This part turns the nut of a linear drive and passes the push to the rear bearing. Positions run forward from the thrust face, z = 0.
- Driven by: a 13-tooth pinion, module 0.4, shifted +0.5, at 15.8 mm centres; reduction 5:1; mesh from z = 0 to 5.5.
- Rear bearing: 12 mm bore reaching 7 mm back, with a 20 mm flange against the thrust face.
- Nut: plastic, 23.8 mm long from z = 2, tapering from 14.4 mm at its front to 14.0 mm. Two opposite lugs at its front are 3.8 mm wide and 4.5 mm long, 17.8 mm over both.
- A cap with an 18.5 mm bore, 9 mm deep and 22 mm outside, presses on the front end at z = 26.
- A 10 mm spindle slides through.
- 800 N thrust and 1.3 Nm at peak; 800 rpm; greased.
- Room: 27.4 mm round the teeth, 22.8 mm round the rest.
- 5,000 a year.

Teeth, thrust face and journal must run true together, so they are one piece of 42CrMo4. It is turned from both ends, slotted, hobbed and induction-hardened; then the journal and thrust face are ground.

- A 5:1 reduction from 13 teeth gives 65 teeth, 26.8 mm over the tips. At peak they carry 1.3 Nm / 13 mm = 100 N over a 5.5 mm width.
- The sleeve in front is 22 mm, under the 25 mm tooth root, so the hob runs out freely.
- The journal is 11.95 mm by 6 mm. Its 10.6 mm bore leaves 0.3 mm round the spindle.
- The nut's pocket is 14.6 mm and stops at z = 2, which leaves a 2 mm floor to take the push.
- Two slots, 4 mm wide and 5 mm deep, drive the lugs.
- The front end steps down to 18.55 mm, a 0.05 mm press in the cap.

CAD program (build123d, mm):

```python
"""Output gear. Gear, rear journal, thrust face and the sleeve that holds the nut, in one."""

from math import acos, cos, pi, radians, sin, tan
from build123d import *

LEAD_IN = 0.3
MODULE = 0.4
GEAR_TEETH = 65
BACKLASH = 0.03
PRESSURE_ANGLE = 20
GEAR_Z, GEAR_W = 0, 5.5
PLAY = 0.05
JOURNAL_D, JOURNAL_L, CARRIER_WAY = 12, 6, 10.6
SLEEVE_D = 18.5
NUT_D = 14.6
NUT_L = 24
NUT_Z = 2
LUG_L = 5
SLOT_W = 4
CUP_D = 22
CUP_DEPTH = 9
CUP_PRESS = 0.05
SLEEVE_END = NUT_Z + NUT_L
DOWN = (Align.CENTER, Align.CENTER, Align.MAX)


def half_section(*corners):
    """The section of a round piece, from corners (diameter, z)."""
    with BuildSketch(Plane.XZ) as section:
        Polygon(*[(d / 2, z) for d, z in corners], align=None)
    return section.sketch


def round_body(*steps):
    """A solid about z through steps (diameter, z): a boss, a core, a drilled and chamfered hole."""
    ends = [(0, z) for d, z in (steps[-1], steps[0]) if d]
    with BuildPart() as body:
        revolve(half_section(*steps, *ends), Axis.Z)
    return body.part


def seat(d, mouth, end, lead_in=LEAD_IN):
    """A bore from mouth to end, with its lead-in chamfer."""
    way = 1 if end > mouth else -1
    return round_body((d + 2 * lead_in, mouth), (d, mouth + way * lead_in), (d, end))


def tip_diameter(teeth, shift):
    return MODULE * (teeth + 2 + 2 * shift)


def gear_outline(teeth, shift, z):
    """Involute spur teeth, one of them on +x."""
    alpha = radians(PRESSURE_ANGLE)
    pitch = MODULE * teeth / 2
    base, tip, root = pitch * cos(alpha), tip_diameter(teeth, shift) / 2, pitch - MODULE * (1.25 - shift)
    thickness = MODULE * (pi / 2 + 2 * shift * tan(alpha)) - BACKLASH

    def flank(r, tooth, side):
        roll = acos(min(base / r, 1))
        angle = 2 * pi * tooth / teeth + side * (thickness / (2 * pitch) + tan(alpha) - alpha - tan(roll) + roll)
        return r * cos(angle), r * sin(angle)

    foot = max(base, root)
    radii = [foot + (tip - foot) * share for share in (0, 0.15, 0.4, 0.7, 1)]
    with BuildSketch(Plane.XY.offset(z)) as outline:
        with BuildLine():
            for k in range(teeth):
                for side in (-1, 1):
                    Spline([flank(r, k, side) for r in radii])
                    if root < base:
                        Line(flank(root, k, side), flank(base, k, side))
                RadiusArc(flank(tip, k, -1), flank(tip, k, 1), -tip)
                RadiusArc(flank(root, k, 1), flank(root, k + 1, -1), -root)
        make_face()
    return outline.sketch


def journal(shoulder, way, stock=0):
    """Corners (diameter, z) of a journal of the nut carrier, from its end to its shoulder; stock is left for grinding."""
    d, end, lead = JOURNAL_D - PLAY + 2 * stock, shoulder + way * JOURNAL_L, LEAD_IN + stock
    return [(d - 2 * lead, end), (d, end - way * lead), (d, shoulder + way * stock)]


def sleeve_steps():
    """Corners (diameter, z) of the output gear's sleeve, from its mouth to the teeth."""
    tight, step = SLEEVE_D + CUP_PRESS, SLEEVE_END - CUP_DEPTH - 0.3
    return [(tight - 2 * LEAD_IN, SLEEVE_END), (tight, SLEEVE_END - LEAD_IN), (tight, step), (CUP_D, step), (CUP_D, GEAR_Z + GEAR_W)]


with BuildPart() as gear:
    extrude(gear_outline(GEAR_TEETH, 0, GEAR_Z), GEAR_W)
    add(round_body(*journal(GEAR_Z, -1)))
    add(round_body(*sleeve_steps()))
    add(seat(NUT_D, SLEEVE_END, NUT_Z), mode=Mode.SUBTRACT)
    Cylinder(CARRIER_WAY / 2, 2 * SLEEVE_END, mode=Mode.SUBTRACT)
    with Locations((0, 0, SLEEVE_END)):
        Box(2 * SLEEVE_D, SLOT_W, LUG_L, align=DOWN, mode=Mode.SUBTRACT)

result = gear.part
```
